Design the right-hand support for a model car's steering gear. Datums are the car's centre plane and the top and rear edge of a 6.5 mm wide cross member. A steering screw with a 3.95 mm journal lies 17.5 mm below and 35 mm ahead; a cross shaft with a 2.95 mm journal lies 4.2 mm below and 27.3 mm ahead. The screw's shoulder and the hub of a gear on the cross shaft both end 26.4 mm from the centre plane. The steering column's guide butts against the inner side, with M2 threads 3.6 mm up, 18 mm ahead and 10 mm up, 10.4 mm ahead. The cross member offers an M2.5 thread 10 mm from the centre plane and a 2.2 mm hole at 28.75 mm, both 3.25 mm ahead of its rear edge. The bonnet's wall is at 33.5 mm. The screw pushes outward with up to 60 N. 400 a year.

The 60 N thrust acts 17.5 mm below the cross member's top and about 32 mm ahead of its screws, so it tries both to tip the bracket and to twist it. A plate on one screw would turn. I therefore mill plate and foot as one piece from 6061.

The foot is 4 mm thick and reaches inward along the cross member. It puts the two fixing screws 18.75 mm apart: an M2.5 down through the foot, and an M2 from below into the plate's edge. Against tipping, the M2 screw is then pulled with about 60 x 17.5 / 18.75 = 56 N, while the foot's inner end is pressed down.

The plate is 4.5 mm thick, from 26.5 to 31 mm off centre. The guide screws' 2 mm heads end at 33 mm, 0.5 mm inside the bonnet. The journals run in reamed 4 and 3 mm holes, with 0.05 mm of play, and the inner face takes the thrust of shoulder and hub. Two 2.2 mm holes pass the guide's screws.

CAD program (FreeCAD, mm):

```python
"""Right-hand steering bracket, in the car's axes: x runs left from the centre plane, y up and z ahead.

The cross member's top lies at y = 21.5, its rear edge at z = 249.5.
"""

import math
import FreeCAD as App
import Part
from FreeCAD import Vector

PITCH = {1.6: 0.35, 2: 0.4, 2.5: 0.45, 3: 0.5, 4: 0.7, 10: 1.5}
CLEAR = {1.6: 1.8, 2: 2.2, 2.5: 2.7, 3: 3.2}
RAIL_HI = 21.5
CROSS_Z = 249.5
CROSS_W = 6.5
WORM_Y = 4
WORM_Z = 284.5
STEER_M, STEER_PINION, STEER_GEAR, STEER_ANGLE = 0.7, 12, 32, -30
BRACKET_X = 26.5
BRACKET_T = 4.5
RAKE = 40
GUIDE_FROM = 9.1
GUIDE_L = 16
BRACKET_FOOT = 4


def polar(r, angle):
    return r * math.cos(math.radians(angle)), r * math.sin(math.radians(angle))


SHAFT_Y, SHAFT_Z = (a + b for a, b in zip((WORM_Y, WORM_Z), polar(STEER_M * (STEER_PINION + STEER_GEAR) / 2, STEER_ANGLE)))
GUIDE_BOLTS = [
    (SHAFT_Y + y, SHAFT_Z + z)
    for y, z in (polar(GUIDE_FROM + t, RAKE - 90) for t in (3, GUIDE_L - 3))
]
BRACKET_BOLT = (-(BRACKET_X + BRACKET_T / 2), CROSS_Z + CROSS_W / 2)
BRACKET_FOOT_BOLT = (-10, CROSS_Z + CROSS_W / 2)


def fillet_corner(body, y, z, radius):
    """Round the plate's corner nearest to (y, z)."""
    corner = Vector(-BRACKET_X - BRACKET_T / 2, y, z)
    along_x = [
        e for e in body.Edges
        if isinstance(e.Curve, Part.Line) and abs(e.Curve.Direction.x) > 0.999
    ]
    nearest = min(along_x, key=lambda e: e.CenterOfMass.distanceToPoint(corner))
    return body.makeFillet(radius, [nearest])


def plate_cylinder(y, z, diameter):
    """Cylinder along x, as long as the plate is thick."""
    return Part.makeCylinder(diameter / 2, BRACKET_T, Vector(-BRACKET_X, y, z), Vector(-1, 0, 0))


# A corner's third number is its radius.
corners = [
    (5.5, 281),
    (6, 272, 3),
    (RAIL_HI, CROSS_Z + CROSS_W + 1.5, 3.2),
    (RAIL_HI, CROSS_Z),
    (29, CROSS_Z, 2),
    (35, 261, 3),
    (23, 279, 5),
    (7, 288),
]

points = [Vector(-BRACKET_X, c[0], c[1]) for c in corners]
outline = Part.makePolygon(points + points[:1])
bracket = Part.Face(outline).extrude(Vector(-BRACKET_T, 0, 0))
for corner in corners:
    if len(corner) > 2:
        bracket = fillet_corner(bracket, *corner)

# worm shaft boss
boss = plate_cylinder(WORM_Y, WORM_Z, 11)
bracket = fillet_corner(bracket.fuse(boss).removeSplitter(), 5.5, 279, 3.2)

# shaft and guide holes
holes = [plate_cylinder(WORM_Y, WORM_Z, 4), plate_cylinder(SHAFT_Y, SHAFT_Z, 3)]
holes += [plate_cylinder(y, z, CLEAR[2]) for y, z in GUIDE_BOLTS]
for hole in holes:
    bracket = bracket.cut(hole)

foot = Part.makeBox(
    BRACKET_X + BRACKET_FOOT_BOLT[0] + 3, BRACKET_FOOT, CROSS_W,
    Vector(-BRACKET_X, RAIL_HI, CROSS_Z),
)
x, z = BRACKET_FOOT_BOLT
foot_hole = Part.makeCylinder(CLEAR[2.5] / 2, BRACKET_FOOT, Vector(x, RAIL_HI, z), Vector(0, 1, 0))
bracket = bracket.fuse(foot).removeSplitter().cut(foot_hole)

# blind thread, with the tapping drill run on
x, z = BRACKET_BOLT
thread = Part.makeCylinder(2 / 2, 4.5, Vector(x, RAIL_HI, z), Vector(0, 1, 0))
drill = Part.makeCylinder((2 - PITCH[2]) / 2, 4.5 + 2 * PITCH[2], Vector(x, RAIL_HI, z), Vector(0, 1, 0))
bracket = bracket.cut(thread).cut(drill)

result = bracket
Part.show(result)
```
